- Job: locates a tilting milling head upright on its column. Four bolts carry the load; the pin only finds the position.
- Datum: the mounting face, x toward the operator, along the pin's axis.
- Column side: a 1:10 tapered seat, 20 mm at x = 0, narrowing inward, at least 17 deep.
- Head side: a hardened bush, bore 20, from x = 32 to 96.
- Between x = 15 and 31, bolt heads sweep past when the head tilts. The pin must then lie wholly beyond x = 32 and stay there.
- At x = 83 a sprung 6.5 mm ball presses from one side. A fixed M6 screw, directly opposite, ends 7.3 mm from the axis and must keep the pin captive.
- An M16 nut, 16 high, frees the taper by pushing on the bush. Seated, it starts at x = 98. A knob with an M10 thread, 15 deep, follows it.
- Moved by fingers, among chips and coolant. 60 a year.

The pin has to seat, stay seated, draw clear and stay drawn. Its 16 mm tip tapers 1:10, and the 19.98 mm shank slides in the bush. Drawing it 48 mm brings the tip's end to x = 32, out of the bolts' way.

The ball does both holding jobs. Seated, it bears on a 15° ramp between x = 80 and 93 and urges the taper home. Drawn, it drops into a rounded vee notch, about 1 mm deep, cut at x = 35. A milled groove, 6.5 wide and 58 long, runs over the fixed screw; its end stops the pin.

Beyond the ramp come the M16 thread for the jacking nut and an M10 stud for the knob.

It is turned from O1 tool steel. Tip, shank and ramp are induction-hardened and ground, because they rub or locate; the threads stay soft so that they don't chip.

The model, in OpenSCAD:

```openscad
// Zero pin. Its 1:10 tip finds the upright position in the column's flange. Run down on the bush, the nut under the knob jacks it loose.
// The origin lies in the mounting face; z points toward the operator, and is the brief's x

$fn = 96;
eps = 0.01;

PLAY = 0.04;  // running and sliding fits, off the shaft; ground guides and pilots have half of it
STUD_RELIEF_D = 7.7;  // DIN 76, behind the studs
STUD_RELIEF_L = 3;
KNOB_THREAD = 10;
KNOB_STUD_L = 14;
NOTCH_DEPTH = 1.2;  // the detent's vee notch, before its bottom is rounded
NOTCH_FLANK = 30;
NUT_M16 = [16, 24, 16];
FLOOR_R = 0.75;
SLOT_LIP = 15;
SLOT_ROOM_H = 16;
SLEEVE_GROOVE = [12, 6.5, 3];
ZERO_PIN_D = 20;
ZERO_TIP_L = 16;
ZERO_TAPER = 1 / 10;
ZERO_BUSH_X = [SLOT_LIP + SLOT_ROOM_H + 1, 92];
ZERO_BUSH_FLANGE = [36, 4];
ZERO_DRAW = ZERO_TIP_L + ZERO_BUSH_X[0];  // drawn, it lies behind the slot's floor, and the bolts' heads pass it
ZERO_FACE_X = ZERO_BUSH_X[1] + ZERO_BUSH_FLANGE[1];
ZERO_ALLOWANCE = 2;  // with the taper seated, the extractor nut stands so far off the bush
ZERO_NUT_X = ZERO_FACE_X + ZERO_ALLOWANCE;
ZERO_KNOB_X = ZERO_NUT_X + NUT_M16[2];
ZERO_RAMP_X = [80, 93];  // the detent's ball bears on the ramp, and urges the taper home
ZERO_NECK_D = 13;
ZERO_THREAD_X = [95, ZERO_KNOB_X];
DETENT_X = 83;

function unit(v) = v / norm(v);

// The points that replace corner p between its neighbours a and b: an arc of radius size, or a chamfer if negative.
function eased(a, p, b, size, steps = 24) =
    let (u = unit(a - p), v = unit(b - p))
    size == 0 ? [p] :
    size < 0 ? [p - size * u, p - size * v] :
    let (
        half = acos(u * v) / 2,
        centre = p + unit(u + v) * size / sin(half),
        from = p + u * size / tan(half) - centre,
        to = p + v * size / tan(half) - centre,
        sweep = 180 - 2 * half
    )
    [for (i = [0:steps])
        centre + (from * sin(sweep * (1 - i / steps)) + to * sin(sweep * i / steps)) / sin(sweep)];

// A round piece, from half its section as [diameter, height]. A third number rounds that corner, or chamfers it if negative.
module turned(corners) {
    n = len(corners);
    points = [for (c = corners) [c[0] / 2, c[1]]];
    rotate_extrude()
        polygon([for (i = [0:n - 1])
            each eased(points[(i + n - 1) % n], points[i], points[(i + 1) % n],
                       len(corners[i]) == 3 ? corners[i][2] : 0)]);
}

// The corners, from below, of round-bottomed vee grooves.
function notches(d, heights) =
    let (flank = NOTCH_DEPTH / tan(NOTCH_FLANK))
    [for (z = heights) each [[d, z - flank], [d - 2 * NOTCH_DEPTH, z, 1], [d, z + flank]]];

// The corners, from below, of a threaded end with its relief, which stands on the shoulder z.
function stud(d, z, length) = [
    [STUD_RELIEF_D, z],
    [STUD_RELIEF_D, z + STUD_RELIEF_L],
    [d, z + STUD_RELIEF_L],
    [d, z + length, -1],
    [0, z + length]
];

// A bull-nose mill, which leaves the corner round the floor rounded.
module mill(d, height, corner = FLOOR_R) {
    rotate_extrude()
        hull() {
            square([d / 2 - corner, corner]);
            translate([d / 2 - corner, corner]) circle(corner);
            translate([0, corner]) square([d / 2, height - corner]);
        }
}

// The groove, on the +y side of a round, in which a set screw's tip runs.
module guide_groove(d, z, length) {
    width = SLEEVE_GROOVE[1];
    depth = SLEEVE_GROOVE[2];
    hull()
        for (side = [-1, 1])
            translate([0, d / 2 - depth, z + side * (length - width) / 2])
                rotate([-90, 0, 0])
                    mill(width, d);
}

// Its end meets a set screw when the pin is drawn.
module zero_pin_groove() {
    guide_groove(ZERO_PIN_D, DETENT_X + (ZERO_ALLOWANCE - ZERO_DRAW) / 2 + 1, ZERO_DRAW + ZERO_ALLOWANCE + 8);
}

module zero_pin() {
    d = ZERO_PIN_D - PLAY / 2;
    thread_d = NUT_M16[0];
    tip = d - (ZERO_TIP_L - 1) * ZERO_TAPER;
    difference() {
        turned([
            [0, -ZERO_TIP_L],
            [tip - 2, -ZERO_TIP_L],
            [tip, 1 - ZERO_TIP_L],
            [d, 0],
            each notches(d, [DETENT_X - ZERO_DRAW]),
            [d, ZERO_RAMP_X[0]],
            [ZERO_NECK_D, ZERO_RAMP_X[1], 1],
            [thread_d, ZERO_THREAD_X[0]],
            [thread_d, ZERO_KNOB_X, -1],
            each stud(KNOB_THREAD, ZERO_KNOB_X, KNOB_STUD_L)
        ]);
        zero_pin_groove();
    }
}

zero_pin();
```
